Design the middle gear between a small motor's worm and the cam gear of a tape loader, 20,000 a year. It turns on a 3 mm steel post; measured up from the post's shoulder, the cam gear lies from 0.3 to 5.1, the worm's axis is at 7.6, and a clip closes the post at 9.85. The worm is acetal, single start, module 0.6, 6.6 mm pitch diameter, 14.8 mm from the post; the cam gear is acetal, 70 teeth, module 0.6, profile shift -0.4, 25.3 mm away. The cam needs up to 0.22 N·m, the whole train should reduce 190:1, and everything is greased.

The cam gear's 70 teeth and the 190:1 total leave one pair of numbers that fits both centre distances: 38 teeth on the worm and 14 on the cam gear, since 38 x 70/14 = 190. Both are moulded as one piece, so no joint has to carry the torque.

Fourteen teeth would be undercut at 20 degrees. A profile shift of +0.4 avoids this and matches the cam gear's -0.4. The pinion carries 0.22 / 0.021 = 10.5 N, about 10 MPa at the tooth roots over a 4.8 mm face.

The material is nylon, because both partners are acetal and unlike plastics wear better together.

The wheel's 38 teeth are straight and thinned by 0.2 mm instead of following the worm's 5.2-degree lead. They pull straight out of the mould, at the price of a small contact area. A recess under the wheel and a shallow one on top keep its web and rim at about 1.7 mm. The hub inside them is still 3.6 mm thick and shrinks more, so the bore must be measured at that height on the first mouldings. The bore is 3.15 mm, and the total height of 9.6 mm leaves 0.25 mm of end play below the clip.

CAD program (CadQuery, mm):

```python
"""Worm wheel, at its height in the tape drive: the post's shoulder is at z = 20.7.

Seen from the post, the worm lies toward +Y and the cam gear at 254 degrees.
"""

from math import acos, cos, degrees, pi, radians, sin, tan
import cadquery as cq

SIDES = (-1, 1)
MODULE = 0.6
WHEEL_TEETH = 38
PINION_TEETH = 14
PINION_SHIFT = 0.4
WHEEL_BEARING = 74
GEAR_Z = 21
WHEEL_Z = 26.3
WHEEL_TOP = 30.3


def polar(r, angle):
    return (r * cos(radians(angle)), r * sin(radians(angle)))


def at_z(z):
    return cq.Workplane("XY", origin=(0, 0, z))


def teeth(plane, count, gap_at, thinning, shift=0):
    """Involute wheel, 20 degrees, with round roots and a tooth gap toward `gap_at`."""
    pitch_r = MODULE * count / 2
    base, tip, root = pitch_r * cos(radians(20)), pitch_r + (1 + shift) * MODULE, pitch_r - (1.25 - shift) * MODULE
    thickness = MODULE * (pi / 2 + 2 * shift * tan(radians(20))) - thinning

    def half_tooth(r):
        roll = acos(min(1, base / r))
        return degrees(thickness / 2 / pitch_r + tan(radians(20)) - radians(20) - tan(roll) + roll)

    flank = (root + MODULE / 4, pitch_r + shift * MODULE, tip)
    step = 360 / count
    profile = plane.moveTo(*polar(flank[0], gap_at + step / 2 - half_tooth(flank[0])))
    for k in range(count):
        middle = gap_at + step * (k + 0.5)
        rise, fall = ([polar(r, middle + s * half_tooth(r)) for r in flank] for s in SIDES)
        next_rise = polar(flank[0], middle + step - half_tooth(flank[0]))
        profile = (
            profile.threePointArc(rise[1], rise[2])
            .lineTo(*fall[2])
            .threePointArc(fall[1], fall[0])
            .threePointArc(polar(root, middle + step / 2), next_rise)
        )
    return profile.close()


wheel = teeth(at_z(WHEEL_Z), WHEEL_TEETH, 90, 0.2).extrude(WHEEL_TOP - WHEEL_Z)
pinion = teeth(
    at_z(WHEEL_Z), PINION_TEETH, WHEEL_BEARING + 180 + 180 / PINION_TEETH, 0.04, PINION_SHIFT
).extrude(GEAR_Z - 0.3 - WHEEL_Z)

result = (
    wheel.union(pinion)
    .cut(at_z(WHEEL_Z).circle(9).circle(5.2).extrude(2))
    .cut(at_z(WHEEL_TOP - 0.3).circle(17 / 2).circle(11.6 / 2).extrude(0.3))
    .cut(at_z(0).circle(3.15 / 2).extrude(WHEEL_TOP))
)
```
